Fixed on the foot of a hand-set instrument arm, this part carries the hinge on which the arm swings up and back by 40 degrees, and gives the arm's latch something to pull against. From the hinge axis (x away from the latch, z up) and the arm's mid-plane, it takes two 13 mm bushes, 7.5 mm long, whose 20 mm flanges seat at y = -9.29 and +6.49 mm under 3 kN; it stands on the foot at z = -10.8 mm over M4 screws at x = -10 and -22, y = -5.5 mm; and it must stop a 4 mm dowel that swings at radius 17 mm from 20 degrees below level to 20 above, on the latch's side. The latch, an eccentric within an 11 mm circle at x = -30 mm, pushes up and toward the hinge at 45 degrees with 0.6 kN on two M5 set screws held here, 8 mm apart, and once released keeps outside radius 30.5 mm as it rises; 160 a year, indoors.

Hinge, stop and catch must keep their places to one another, so one block of 6061-T6 holds all three. It is milled, with both bush bores cut in line from one side.

The flange seats set its width at 15.78 mm. The hinge end's upper corner is rounded at 10 mm, which leaves 3.5 mm of metal over the bushes. The 3 kN spread over each flange's seat at about 17 MPa.

An 11.6 mm bore gives the latch room to turn. Above the axis, everything beyond radius 30 mm is cut away, so the released latch rises out with 0.5 mm to spare. What remains on the hinge side is a hook, and the two M5 screws sit in it at 45 degrees, in line with the push.

A curved slot, 4.4 mm wide, takes the dowel. Its upper end stops the open arm. The lower end has more than a degree in hand, so the slot never keeps the arm from seating.

The model, in build123d:

```python
"""Hinge block. About the hinge's axis."""

import math
from build123d import *

PITCH = {1.6: 0.35, 2: 0.4, 2.5: 0.45, 3: 0.5, 4: 0.7, 5: 0.8, 6: 1}
CLEARANCE = {1.6: 1.8, 2: 2.4, 2.5: 2.9, 3: 3.4, 4: 4.5, 5: 5.5, 6: 6.6}
LEAD_IN, RUN_ON = 0.3, 0.6  # the drill runs on below every blind reamed hole
FOOT_TOP = 23
HINGE_X, HINGE_Z, FLIP = 331, 33, 40
BLOCK_X, BLOCK_R, BLOCK_BOTTOM = 293.5, 10, FOOT_TOP - 0.8
BUSH_D = 13
FLANGE_T = 1.5
PIN_DRAW = 0.5
DISC_T = 1.1
DISC_FITTED = 1.2
FRICTION_T = 1.21
STOP_R = 17
STOP_D = 4
LATCH_X = 301
CAM_D = 9.5
CAM_THROW = 0.75
CAM_FLAT = -0.5
CAM_BEARS = 45
CAM_BITE = 0.03
KEYHOLE_D = 11.6
THROAT_PLAY = 0.5
HOOK_SPOT = 5.6
HOOK_PITCH = 8
LATCH_TURN = 70
ARM_W = 40
PLATE_T = 8
GAP = ARM_W - 2 * PLATE_T
DISC_Y = GAP / 2 - PIN_DRAW - DISC_FITTED - DISC_T  # here the disc springs that load the hinge press on a steel friction plate, which lies on the left bush's flange
CHEEKS = (FRICTION_T + FLANGE_T - GAP / 2, DISC_Y - FRICTION_T - FLANGE_T)  # the hinge block's right and left face
BLOCK_W, BLOCK_Y = CHEEKS[1] - CHEEKS[0], sum(CHEEKS) / 2
BLOCK_SCREWS = [(x, -5.5) for x in (309, 321)]  # x from the same zero as HINGE_X; off the mid-plane, to miss the screw that clamps the foot
X, Y, Z = Vector(1, 0, 0), Vector(0, 1, 0), Vector(0, 0, 1)
CUT = Mode.SUBTRACT
UPRIGHT = (Align.CENTER, Align.CENTER, Align.MIN)
BOTH = (1, -1)


def polar(r, degrees, along=0):
    """The point at r in that direction, moved by along at right angles to it."""
    c, s = math.cos(math.radians(degrees)), math.sin(math.radians(degrees))
    return r * c - along * s, r * s + along * c


HOOK_TIP = Vector(LATCH_X - HINGE_X, 0) + Vector(polar(CAM_THROW, 180 - LATCH_TURN)) + Vector(polar(CAM_D / 2 - CAM_BITE, CAM_BEARS))
HOOK_WAY = Vector(math.cos(math.radians(CAM_BEARS)), 0, math.sin(math.radians(CAM_BEARS)))
HOOK_TIPS = [Vector(HOOK_TIP.X, BLOCK_Y + side * HOOK_PITCH / 2, HOOK_TIP.Y) for side in BOTH]


def round_corners(sketch, *corners):
    for u, v, radius in corners:
        fillet(sketch.vertices().sort_by_distance((u, v, 0))[0], radius)


def outline(*corners):
    """A sketch through corners (u, v) or (u, v, radius)."""
    with BuildSketch() as s:
        Polygon(*[c[:2] for c in corners], align=None)
        round_corners(s, *[c for c in corners if len(c) == 3])
    return s.sketch


def prism(sketch, axis, start, end, mode=Mode.ADD):
    """Extrudes a sketch along an axis: (u, v) is (y, z) along x, (x, z) along y and (x, y) along z."""
    plane, way = {"x": (Plane.YZ.offset(start), X), "y": (Plane.XZ.offset(-start), Y), "z": (Plane.XY.offset(start), Z)}[axis]
    extrude(plane * sketch, end - start, dir=way, mode=mode)


def across(sketch, width, mode=Mode.ADD):
    prism(sketch, "y", -width / 2, width / 2, mode)


def peg(way, points, d, length, mode=Mode.ADD):
    with Locations(*[Plane(p, z_dir=way) for p in points]):
        Cylinder(d / 2, length, align=UPRIGHT, mode=mode)


def bore(way, mouths, *steps, sink=0):
    """Holes that go in along way, in steps of (diameter, depth); sink is the diameter of a 90 degree countersink."""
    for d, depth in steps:
        peg(way, mouths, d, depth, CUT)
    if sink:
        with Locations(*[Plane(p, z_dir=way) for p in mouths]):
            Cone(sink / 2, steps[0][0] / 2, (sink - steps[0][0]) / 2, align=UPRIGHT, mode=CUT)


def tapped(way, mouths, size, depth):
    """Blind threads, with the tap drill's run-on below them."""
    bore(way, mouths, (size, depth), (size - PITCH[size], depth + 2.5 * PITCH[size]))


def seat(way, mouths, d, depth, blind=False):
    """Reamed bores for a pin or bush, with their lead-in; a blind one has the drill's run-on below it."""
    bore(way, mouths, (d, depth), *([(round(d - 0.2, 1), depth + RUN_ON)] if blind else []), sink=d + 2 * LEAD_IN)


hook_holes = True

swing, top, low, (right, left) = HINGE_X - LATCH_X, BLOCK_R, BLOCK_BOTTOM - HINGE_Z, CHEEKS
with BuildSketch() as throat:
    Rectangle(2 * swing, 2 * top, align=(Align.MAX, Align.MIN))
    Circle(swing - CAM_FLAT - THROAT_PLAY, mode=CUT)
with BuildSketch() as stop_slot:  # its upper end meets the dowel when the arm is open
    SlotArc(Edge.make_circle(STOP_R, start_angle=180 - FLIP / 2 + 0.67, end_angle=180 + FLIP / 2 + 1), STOP_D + 0.4)
with BuildPart() as p:
    prism(outline((BLOCK_X - HINGE_X, low), (top, low), (top, top, BLOCK_R), (BLOCK_X - HINGE_X, top)), "y", right, left)
    across(throat.sketch, GAP, CUT)
    across(stop_slot.sketch, GAP, CUT)
    bore(Y, [(-swing, right, 0)], (KEYHOLE_D, BLOCK_W))
    seat(-Y, [(0, left, 0)], BUSH_D, BLOCK_W / 2)
    seat(Y, [(0, right, 0)], BUSH_D, BLOCK_W / 2)
    tapped(Z, [(x - HINGE_X, y, low) for x, y in BLOCK_SCREWS], 4, 7)
    if hook_holes:
        bore(HOOK_WAY, [tip + HOOK_SPOT * HOOK_WAY for tip in HOOK_TIPS], (CLEARANCE[5], top))
        bore(HOOK_WAY, [tip - HOOK_WAY for tip in HOOK_TIPS], (5, HOOK_SPOT + 1))

result = p.part
```
